Please design the shell that guides and screens one optical module on a circuit board. Board top is z = 0, board edge x = 0 (inward positive), port centre y = 0.

- Module passage: 14 wide, 8.95 high from z = 0.55. Mouth at x = -4.5; closed at the back, 48.8 mm behind the mouth.
- A separate latch floor, 0.25 mm thick, underside at z = 0.3, enters from below. It has eight 2 mm lugs a side, at x = -2.5, 1, and 4.6 to 29.6 in steps of 5. It brings in a 90 N outward pull.
- Board holes, 1.05 mm, for soldering: x = 7.1, 17.1, 27.1, 37.1 at y = 7.1; x = 12.1, 22.1, 32.1, 42.1 at y = -7.1; x = 44.2 at y = 0 and ±4.8.
- A return spring bears on both sides at x = 44, z = 7.5, with ends 2.4 high and up to 22 N in all.
- A grounding collar of 0.05 mm spring strip is welded round the mouth. Its fingers lie along the shell and reach back to x = 4.7.

The module sheds 1 W. Roof openings stay under 3 mm. We need 400,000 a year.

One blank of 0.25 mm soft 304 strip makes roof, two sides and rear. Soft strip takes inner bends of 0.25 mm, which keeps the corners clear for the module. A progressive die and multi-slide suit the volume, and tin plating lets the stainless take solder.

The bottom stays open for the latch floor. Six of its lugs a side enter slots, and the front two lie under the wall's raised edge, all ready for welding. Eleven pointed tails, 0.6 mm wide, drop into the board. The side walls' lower edges and the rear tails' shoulders stand on it and set the height. If the eight side tails take the whole pull, they see 90 / (8 x 0.6 x 0.25) = 75 MPa in shear.

Two lugs a side lock the rear wall into the side walls. These run 0.5 mm past it, which leaves 0.8 mm of metal behind each return-spring slot. Eleven 1.5 mm roof holes vent the module.

The part in CadQuery (millimetres):

```python
"""Cage."""

import cadquery as cq

CAGE_T, CAGE_R = 0.25, 0.25
CAGE_W, CAGE_H, CAGE_L = 14 + 2 * CAGE_T, 8.95 + 2 * CAGE_T, 48.8
MOUTH_X, STANDOFF = -4.5, 0.3
REAR_X, ROOF_Z, CAGE_Z = MOUTH_X + CAGE_L, STANDOFF + CAGE_H, STANDOFF + CAGE_H / 2
CORNER = CAGE_R + CAGE_T
SEAM = 0.05
EAVES_Z, SEAM_Y = ROOF_Z - CORNER, CAGE_W / 2 - CAGE_T - SEAM
SKIRT_X, RELIEF_X, WALL_END = 2.5, REAR_X - 2.8, REAR_X + 0.5  # the walls stand on the board, part from the roof, and end
DATUM_X = 44.2  # rear pin row of the SFP land pattern
TAIL_XS = {side: [DATUM_X - back - 10 * i for i in range(4)] for side, back in ((1, 7.1), (-1, 2.1))}
REAR_TAIL_YS = (-4.8, 0, 4.8)
TAIL_W = 0.6
TAIL_L = 2.4
TAIL_POINT = 0.4
SHOULDER_W = 1.4
LUG_XS, LUG_W = (-2.5, 1, *[4.6 + 5 * i for i in range(6)]), 2  # lugs of the floor, laser-welded to both walls
REAR_LUG_ZS, REAR_LUG_W, LUG_SLOT = (1.6, 4.3), 1.4, CAGE_T + SEAM  # lugs of the rear wall
VENT_D, VENT_X, VENT_PITCH, VENT_Y = 1.5, 11.3, 9.1, 4
VENTS = [(VENT_X + VENT_PITCH * i / 2, y) for i in range(7) for y in ((0,) if i % 2 else (-VENT_Y, VENT_Y))]
BRIDGE_X, BRIDGE_L, BRIDGE_W, BRIDGE_H = 6.1, 5, 2, 0.2
BOW_Z = 7.5
BOW_END_W = 2.4
BOW_SEAT_X, BOW_SLOT = 44, 0.5


def bent(x, length, width, height, edges, radius):
    """A block from x on, standing on the middle of the cage, with these edges rounded."""
    return (
        cq.Workplane("XY", origin=(x, 0, CAGE_Z))
        .box(length, width, height, centered=(False, True, False))
        .edges(edges)
        .fillet(radius)
    )


def tail(middle):
    """A pointed solder tail as corners (along the wall, z); its shoulder stands on the board."""
    half = [(SHOULDER_W / 2, STANDOFF), (SHOULDER_W / 2, 0), (TAIL_W / 2, 0), (TAIL_W / 2, TAIL_POINT - TAIL_L), (TAIL_W / 4, -TAIL_L)]
    return [(middle - a, z) for a, z in half] + [(middle + a, z) for a, z in half[::-1]]


def side_wall(side):
    """A wall of the cage, with its tails and the slots for floor, rear wall and kick-out spring."""
    chin = STANDOFF + LUG_SLOT
    plane = cq.Workplane("XZ", origin=(0, side * (CAGE_W - CAGE_T) / 2 + CAGE_T / 2, 0))
    wall = (
        plane.polyline([(MOUTH_X, chin), (SKIRT_X, chin), (SKIRT_X, 0), (WALL_END, 0), (WALL_END, EAVES_Z), (MOUTH_X, EAVES_Z)])
        .close()
        .extrude(CAGE_T)
    )
    for x in TAIL_XS[side]:
        wall = wall.union(plane.polyline(tail(x)).close().extrude(CAGE_T))
    lug_slots = plane.pushPoints([(x, STANDOFF + LUG_SLOT / 2) for x in LUG_XS]).rect(LUG_W + 2 * SEAM, LUG_SLOT).extrude(CAGE_T)
    rear_slots = (
        plane.pushPoints([(REAR_X - LUG_SLOT / 2, z) for z in REAR_LUG_ZS])
        .rect(LUG_SLOT, REAR_LUG_W + 4 * SEAM)
        .extrude(CAGE_T)
    )
    bow_slot = plane.pushPoints([(BOW_SEAT_X - BOW_SLOT / 2, BOW_Z)]).rect(BOW_SLOT, BOW_END_W + 2 * SEAM).extrude(CAGE_T)
    return wall.cut(lug_slots).cut(rear_slots).cut(bow_slot)


def rear_wall():
    """The rear wall, with its tails and lugs."""
    plane = cq.Workplane("YZ", origin=(REAR_X - CAGE_T, 0, 0))
    wall = plane.pushPoints([(0, (STANDOFF + EAVES_Z) / 2)]).rect(2 * SEAM_Y, EAVES_Z - STANDOFF).extrude(CAGE_T)
    wall = wall.union(plane.pushPoints([(0, z) for z in REAR_LUG_ZS]).rect(CAGE_W, REAR_LUG_W).extrude(CAGE_T))
    for y in REAR_TAIL_YS:
        wall = wall.union(plane.polyline(tail(y)).close().extrude(CAGE_T))
    return wall


def bridge(z):
    """The raised strip of the bridge, standing on this height."""
    return (
        cq.Workplane("YZ", origin=(BRIDGE_X - BRIDGE_W / 2, 0, z))
        .polyline([(-BRIDGE_L / 2, 0), (BRIDGE_L / 2, 0), (BRIDGE_L / 2 - BRIDGE_H, BRIDGE_H), (BRIDGE_H - BRIDGE_L / 2, BRIDGE_H)])
        .close()
        .extrude(BRIDGE_W)
    )


# Roof, folded down at both sides and at the rear
height = ROOF_Z - CAGE_Z
roof = bent(MOUTH_X, RELIEF_X - MOUTH_X, CAGE_W, height, "|X and >Z", CORNER).cut(
    bent(MOUTH_X, RELIEF_X - MOUTH_X, CAGE_W - 2 * CAGE_T, height - CAGE_T, "|X and >Z", CAGE_R)
)
rear = bent(RELIEF_X, REAR_X - RELIEF_X, CAGE_W - 2 * CORNER, height, ">X and >Z", CORNER).cut(
    bent(RELIEF_X, REAR_X - CAGE_T - RELIEF_X, CAGE_W - 2 * CORNER, height - CAGE_T, ">X and >Z", CAGE_R)
)
cage = roof.union(rear).union(side_wall(1)).union(side_wall(-1)).union(rear_wall())

# Vents, and a bridge behind the collar
cage = cage.cut(cq.Workplane("XY", origin=(0, 0, ROOF_Z)).pushPoints(VENTS).circle(VENT_D / 2).extrude(-CAGE_T))
cage = cage.union(bridge(ROOF_Z)).cut(bridge(ROOF_Z - CAGE_T))

result = cage
```
